Two rocking wheel arms, one on each side of a trailed sprayer, pivot on a common axle. Please design the axle, measured from the machine's middle plane.

- Two hanger plates carry it, 9.5 mm thick, with outer faces at ±130 mm and bores of 70.2 mm.
- A loose thrust ring, 8 mm thick, must seat against the axle at ±145 mm. Its 55 mm bore has a 5.5 mm chamfer on that side.
- Each arm has two greased bronze bushes: 55 mm bore from 153 to 193 mm, and 45 mm bore from 243 to 281 mm.
- A washer of 61 mm with a 17.5 mm hole keeps the arm on, with 1 mm of end play.

The wheels load each side with 3.8 kN at 425 mm, and with twice that over bumps. The arms rock about 20° in all, in mud and water. We build 60 machines a year.

Bending at the shoulder decides this part. At 150 mm out the moment is 7.6 kN × 275 mm = 2.1 kN m. On a 54.8 mm journal that is about 130 MPa over bumps, so S355 has a good reserve. The shoulder has a 5.5 mm fillet, the largest that the ring's chamfer spans.

The middle stays at 69.85 mm, a bar size that enters the hangers with 0.35 mm of play for welding. Everything outside is turned, one end after the other. The shoulders at ±145 mm and the end faces at ±282 mm are turned, so they set the 1 mm of end play without shims.

The journals are 54.8 and 44.8 mm, 0.2 mm under their bushes. The outer one is smaller, so that the inner bush passes over it, and a cone from 194 to 224 mm leads the bush on. An M16 thread 32 mm deep in each end holds the washer.

CAD program (FreeCAD, mm):

```python
"""Cross axle."""

import FreeCAD as App
import Part
from FreeCAD import Vector

AXLE_D, AXLE_FILLET, AXLE_BOLT, JOURNAL_X, JOURNAL_CONE = 69.85, 5.5, 16, 145, (194, 224)
INNER_BUSH, OUTER_BUSH = (55, 65, 35, 75, 5), (45, 51, 35, 61, 3)  # bore, outside, length in the boss, flange and its thickness
THRUST_RING, JOURNAL_PLAY, BOGIE_END_PLAY = (75, 8), 0.2, 1  # turned faces alone set the end play
BOSS_L = 120
BOSS_X = JOURNAL_X + THRUST_RING[1] + INNER_BUSH[4]
AXLE_END = BOSS_X + BOSS_L + OUTER_BUSH[4] + BOGIE_END_PLAY
SIDES = (-1, 1)


def revolved(outline):
    """A turned body from its half section, as (radius, z); a third number rounds that corner."""
    points = [Vector(corner[0], 0, corner[1]) for corner in outline]
    section = Part.Face(Part.makePolygon(points + points[:1]))
    body = section.revolve(Vector(0, 0, 0), Vector(0, 0, 1), 360)
    for r, z, radius in (corner for corner in outline if len(corner) > 2):
        edges = [e for e in body.Edges
                 if isinstance(e.Curve, Part.Circle)
                 and abs(e.Curve.Radius - r) < 1e-4
                 and abs(e.CenterOfMass.z - z) < 1e-4]
        body = body.makeFillet(radius, edges)
    return body


def pin(d, start, end):
    """A cylinder between two points."""
    start, end = Vector(*start), Vector(*end)
    return Part.makeCylinder(d / 2, (end - start).Length, start, end - start)


JOURNAL_RS = [(bush[0] - JOURNAL_PLAY) / 2 for bush in (INNER_BUSH, OUTER_BUSH)]
AXLE_LINE = [(AXLE_D / 2, JOURNAL_X), (JOURNAL_RS[0], JOURNAL_X, AXLE_FILLET), *zip(JOURNAL_RS, JOURNAL_CONE), (JOURNAL_RS[1], AXLE_END - 1), (JOURNAL_RS[1] - 1, AXLE_END)]
AXLE_TAP = 32

half = [*AXLE_LINE, (0, AXLE_END)]
axle = revolved([*[(r, -z, *radius) for r, z, *radius in half[::-1]], *half])
for s in SIDES:
    axle = axle.cut(pin(AXLE_BOLT, (0, 0, s * AXLE_END), (0, 0, s * (AXLE_END - AXLE_TAP))))

result = axle
Part.show(result)
```
